This piece is the bottom of a steel home safe and the lower edge of its door frame. Measure from the bottom front middle, x right, y back, z up, in mm.

- Side walls: inner faces at x = ±173.5, lower edges at z = 3.15. Their front borders are 21 wide and meet yours at 45 degrees in the corners.
- Back plate: lies against your rear edge at y = 248.5.
- Door: lower edge at z = 23, between y = 12 and 15, with a gap of 2.
- Lower hinge boss: 18 across, standing on the floor at x = 135.6, y = 26, up to z = 21.5. It carries the door's 24 N and about 20 N sideways at its top.
- Two M8 anchors at x = ±110, y = 140.

The safe is used in dry rooms, and the whole of it has to stay light enough to carry. We need 50,000 a year.

The floor has to join two walls, finish the frame and keep a loaded hinge boss upright. It is blanked from 1.5 mm DC01, folded on the brake, and powder-coated after welding.

Side flanges, 18 high, lie inside the walls from y = 6 to the back. They give a lap for spot welds that doesn't show outside. Between the flanges and the front edge the blank is relieved, so the two sets of folds don't run into each other.

The front edge rises to z = 21, which leaves the 2 mm gap under the door, and returns 19 inward. That return reaches the boss. A notch of 18.1 diameter in it places the boss and, once welded to it, props it near its top, so the sideways load doesn't have to be held by the thin floor alone.

The anchor holes are 9 mm, clearance for M8.

The model, in FreeCAD:

```python
"""Floor."""

import math

import FreeCAD as App
import Part
from FreeCAD import Vector

WIDTH = 350
DEPTH = 250
BORDER = 21
SHEET, SHEET_R = 1.5, 1.5
EDGE_R = SHEET + SHEET_R
WALL_END = DEPTH - SHEET  # the back lies on the rear edges of shell and floor
SEAM = 0.15  # each edge stands back from a mitre, which is welded and ground
LAP_H, LAP_FROM = 18, 6  # the floor's flanges inside the side walls
ANCHOR_D = 9  # clearance for M8 anchor bolts
ANCHOR_X = 110
ANCHOR_Y = 140
HINGE_X, HINGE_Y = 135.6, 26
SILL_D = 19
BOSS_NOTCH = 18.1


def trough(width, bottom, radius):
    """A block over the floor's depth, rounded along its lower side edges."""
    block = Part.makeBox(
        width, WALL_END - LAP_FROM, LAP_H - bottom, Vector(-width / 2, LAP_FROM, bottom)
    )
    edges = [
        e for e in block.Edges
        if abs(e.CenterOfMass.x) > width / 4 and e.CenterOfMass.z < bottom + 1
    ]
    return block.makeFillet(radius, edges)


def bend(z, up, half):
    """A quarter bend of the sill along x, about y = EDGE_R; up is 1 or -1."""
    def at(radius, angle):
        a = math.radians(angle)
        return Vector(-half, EDGE_R - radius * math.cos(a), z + up * radius * math.sin(a))

    profile = Part.Wire([
        Part.Arc(at(EDGE_R, 0), at(EDGE_R, 45), at(EDGE_R, 90)).toShape(),
        Part.LineSegment(at(EDGE_R, 90), at(SHEET_R, 90)).toShape(),
        Part.Arc(at(SHEET_R, 90), at(SHEET_R, 45), at(SHEET_R, 0)).toShape(),
        Part.LineSegment(at(SHEET_R, 0), at(EDGE_R, 0)).toShape(),
    ])
    return Part.Face(profile).extrude(Vector(2 * half, 0, 0))


def mitre_curve(radius):
    """The mitre of the upper bend's outer skin, carried radially to a radius."""
    angles = [math.radians(a) for a in range(-10, 101, 5)]
    points = [
        Vector(
            HALF - BEND_Z - EDGE_R * math.sin(a),
            EDGE_R - radius * math.cos(a),
            BEND_Z + radius * math.sin(a),
        )
        for a in angles
    ]
    curve = Part.BSplineCurve()
    curve.interpolate(Points=points, Parameters=angles)
    return curve


HALF = WIDTH / 2 - SEAM
BEND_Z = BORDER - EDGE_R
LAP_X = (WIDTH - 3 * SHEET) / 2
FLOOR_RELIEF = [(WIDTH / 2 - EDGE_R - SEAM, EDGE_R), (WIDTH / 2 - 4 * SHEET, LAP_FROM - SHEET), (WIDTH / 2 - 4 * SHEET, LAP_FROM)]  # from the sill to a flange

# floor sheet with its side flanges
floor = trough(2 * LAP_X + SHEET, 0, EDGE_R).cut(trough(2 * LAP_X - SHEET, SHEET, SHEET_R))
outline = [Vector(x, y, 0) for x, y in FLOOR_RELIEF]
outline += [Vector(-x, y, 0) for x, y in reversed(FLOOR_RELIEF)]
relief = Part.Face(Part.makePolygon(outline + outline[:1])).extrude(Vector(0, 0, SHEET))

# sill, mitred at both ends
lower_bend = bend(EDGE_R, -1, HALF - EDGE_R)
outline = [
    Vector(EDGE_R - HALF, 0, EDGE_R),
    Vector(HALF - EDGE_R, 0, EDGE_R),
    Vector(HALF - BEND_Z, 0, BEND_Z),
    Vector(BEND_Z - HALF, 0, BEND_Z),
]
front = Part.Face(Part.makePolygon(outline + outline[:1])).extrude(Vector(0, SHEET, 0))
mitre_surface = mitre_curve(SHEET_R / 2).makeRuledSurface(mitre_curve(2 * EDGE_R))
mitre = mitre_surface.toShape().extrude(Vector(2 * EDGE_R, 0, 0))
upper_bend = bend(BEND_Z, 1, HALF - BEND_Z + 1).cut(mitre)
upper_bend = upper_bend.cut(mitre.mirror(Vector(0, 0, 0), Vector(1, 0, 0)))
top = Part.makeBox(
    2 * (HALF - BORDER), SILL_D - EDGE_R, SHEET,
    Vector(BORDER - HALF, EDGE_R, BORDER - SHEET),
)

floor = floor.multiFuse([relief, lower_bend, front, upper_bend, top]).removeSplitter()

# notch for the hinge boss and holes for the anchors
boss = Part.makeCylinder(BOSS_NOTCH / 2, BORDER, Vector(HINGE_X, HINGE_Y, BORDER / 2))
anchors = [
    Part.makeCylinder(ANCHOR_D / 2, 3 * SHEET, Vector(x, ANCHOR_Y, -SHEET))
    for x in (-ANCHOR_X, ANCHOR_X)
]

result = floor.cut([boss] + anchors).removeSplitter()
Part.show(result)
```
